A vane air motor's chamber is 42 mm across and 15 mm wide, and this part forms its front half. Its front face, z = 0, lies on a plate; the chamber's middle is at z = 12. A bearing's outer ring, 24 mm across, stands 2 mm into the front and pushes rearward with up to 400 N. A 14 mm toothed shaft passes through. The rear half enters with a spigot 43.96 mm across and 2.5 mm long, sealed by a 44 x 1 mm O-ring. Four M3 screws come from the front at radius 24 on the cross axes and reach 4.6 mm in. Four M2.5 screws come from the rear at radius 24.8 on the diagonals and reach 6 mm in. At the top a 2.5 mm dowel at radius 24.8 aligns the halves, and two 2 mm pins at radii 13.8 and 17 enter the chamber floor by 2.5 mm. Rubbing lips fold by 0.3 mm under 8 bar. 1,500 a year.

Eight bar over the O-ring's 45.6 mm circle tries to part the halves with at most 1.3 kN, or about 330 N for each M2.5 screw. A 56 mm outside gives 7 mm of wall round the chamber, enough for those screws and their threads.

I turn it from 6061-T6 bar. Chamber and 44 mm register are cut in one chucking, so the halves line up, and anodising gives the lips a hard face. The chamber's corner is rounded to 2.5 mm, so that a lip can follow it. Its mouth opens to 42.4 mm over 1.5 mm: that is 0.2 mm a side, less than the lip's 0.3 mm fold, so the lead-in does not leak.

The bearing seat is 2 mm deep, with a relief inside it that clears the inner ring. That leaves 2 mm of floor there. The pin holes are 3.1 mm deep and stop 1.4 mm short of the front face.

The model, in FreeCAD:

```python
"""Front housing."""

import math
import FreeCAD as App
import Part
from FreeCAD import Vector

COVER_L = 21
BARREL_L = 119
PLATE_L = 11
FRONT_L = 12
REAR_L = 13
PLATE_AT = COVER_L + BARREL_L
FRONT_AT = PLATE_AT + PLATE_L
EDGE = 0.3  # broken edges and lead-ins
PITCHES = {2.5: 0.45, 3: 0.5, 4: 0.7, 5: 0.8, 12: 1}  # metric coarse; M12 is fine
SMALL_BEARING = (12, 21, 5)  # 6801
LARGE_BEARING = (15, 24, 5)  # 6802
BEARING_W = SMALL_BEARING[2]
DOWEL_D, DOWEL_HOLE_DEPTH = 2.5, 3.8
UNREAMED = 0.6
DRUM_D = 56
PLATE_SCREW, PLATE_SCREW_L, PLATE_SCREW_R, PLATE_SINK = 3, 12, 24, (6.3, 3.6)
DRUM_SCREW, DRUM_SCREW_L, DRUM_SCREW_R, DRUM_SINK = 2.5, 16, 24.8, (4.9, 3)
LARGE_BEARING_AT = 148
LARGE_SHOULDER = 20.4
CHAMBER_D = 42
CHAMBER_W = 15
CHAMBER_R = 2.5
CHAMBER_MOUTH = (42.4, 1.5)  # lead-in of each half, shallower than the lips reach
JOINT_D = 44
JOINT_L = 2.5
JOINT_MOUTH = (45.6, 1.4)
WEDGE_PINS = (13.8, 17)
WEDGE_PIN_D = 2
WEDGE_PIN_SUNK = 2.5
VANE_TEETH = (14, 12.4, 8)


def broken(rows):
    """An outline with its chamfers cut: rows of (diameter, z)."""
    out = []
    for k, (d, z, *size) in enumerate(rows):
        for near in (rows[k - 1], rows[(k + 1) % len(rows)]) if size else ():
            share = size[0] / math.hypot((near[0] - d) / 2, near[1] - z)
            out.append((d + (near[0] - d) * share, z + (near[1] - z) * share))
        if not size:
            out.append((d, z))
    return out


def section(outside, inside=()):
    """Half section of a turned piece; both outlines run from front to rear."""
    points = [Vector(d / 2, 0, z) for d, z in broken([*outside, *inside[::-1]])]
    return Part.Face(Part.makePolygon(points + points[:1]))


def circle_of(radius, angles):
    return [(radius * math.cos(math.radians(a)), radius * math.sin(math.radians(a))) for a in angles]


def holes(diameter, depth, spots, z, way):
    """Holes into a face that looks to the rear (way 1) or to the front (way -1)."""
    return [Part.makeCylinder(diameter / 2, depth, Vector(x, y, z), Vector(0, 0, -way)) for x, y in spots]


def core_of(size):
    return size - PITCHES[size]


def tapped_holes(size, depth, spots, z, way):
    return (holes(size, depth, spots, z, way)
            + holes(core_of(size), depth + 2 * PITCHES[size], spots, z, way))


PLATE_SCREWS = circle_of(PLATE_SCREW_R, (0, 90, 180, 270))
DRUM_SCREWS = circle_of(DRUM_SCREW_R, (45, 135, 225, 315))
FRONT_SEAT, FRONT_FLOOR, RELIEF = LARGE_BEARING_AT + BEARING_W - FRONT_AT, FRONT_L - CHAMBER_W / 2, 0.5
FRONT_OUTSIDE = [(DRUM_D, 0, EDGE), (DRUM_D, FRONT_L, EDGE)]
FRONT_BEARING_SIDE = [(LARGE_BEARING[1], 0, EDGE), (LARGE_BEARING[1], FRONT_SEAT), (LARGE_SHOULDER, FRONT_SEAT), (LARGE_SHOULDER, FRONT_SEAT + RELIEF),
                      (VANE_TEETH[0] + 0.4, FRONT_SEAT + RELIEF)]
FRONT_CHAMBER_SIDE = [(VANE_TEETH[0] + 0.4, FRONT_FLOOR), (CHAMBER_D, FRONT_FLOOR), (CHAMBER_D, FRONT_L - JOINT_L - CHAMBER_MOUTH[1]),
                      (CHAMBER_MOUTH[0], FRONT_L - JOINT_L), (JOINT_D, FRONT_L - JOINT_L),
                      (JOINT_D, FRONT_L - JOINT_MOUTH[1]), (JOINT_MOUTH[0], FRONT_L - JOINT_MOUTH[1]), (JOINT_MOUTH[0], FRONT_L, 0.15)]
PLATE_TAPPED = PLATE_SCREW_L - (PLATE_L - PLATE_SINK[1]) + 0.8
DRUM_TAPPED = DRUM_SCREW_L - (REAR_L - DRUM_SINK[1]) + 0.8
WEDGE_HOLES = [(0, r) for r in WEDGE_PINS]
FRONT_PIN_DEPTH = WEDGE_PIN_SUNK + UNREAMED


def chamber_corner(edges, z):
    return [e for e in edges if isinstance(e.Curve, Part.Circle)
            and abs(e.Curve.Radius - CHAMBER_D / 2) + abs(e.Curve.Center.z - z) < 0.01]


housing = section(FRONT_OUTSIDE, FRONT_BEARING_SIDE + FRONT_CHAMBER_SIDE).revolve(Vector(0, 0, 0), Vector(0, 0, 1), 360)
housing = housing.makeFillet(CHAMBER_R, chamber_corner(housing.Edges, FRONT_FLOOR))
for hole in (tapped_holes(PLATE_SCREW, PLATE_TAPPED, PLATE_SCREWS, 0, -1)
             + tapped_holes(DRUM_SCREW, DRUM_TAPPED, DRUM_SCREWS, FRONT_L, 1)
             + holes(DOWEL_D, DOWEL_HOLE_DEPTH, [(0, DRUM_SCREW_R)], FRONT_L, 1)
             + holes(WEDGE_PIN_D, FRONT_PIN_DEPTH, WEDGE_HOLES, FRONT_FLOOR, 1)):
    housing = housing.cut(hole)

result = housing
Part.show(result)
```
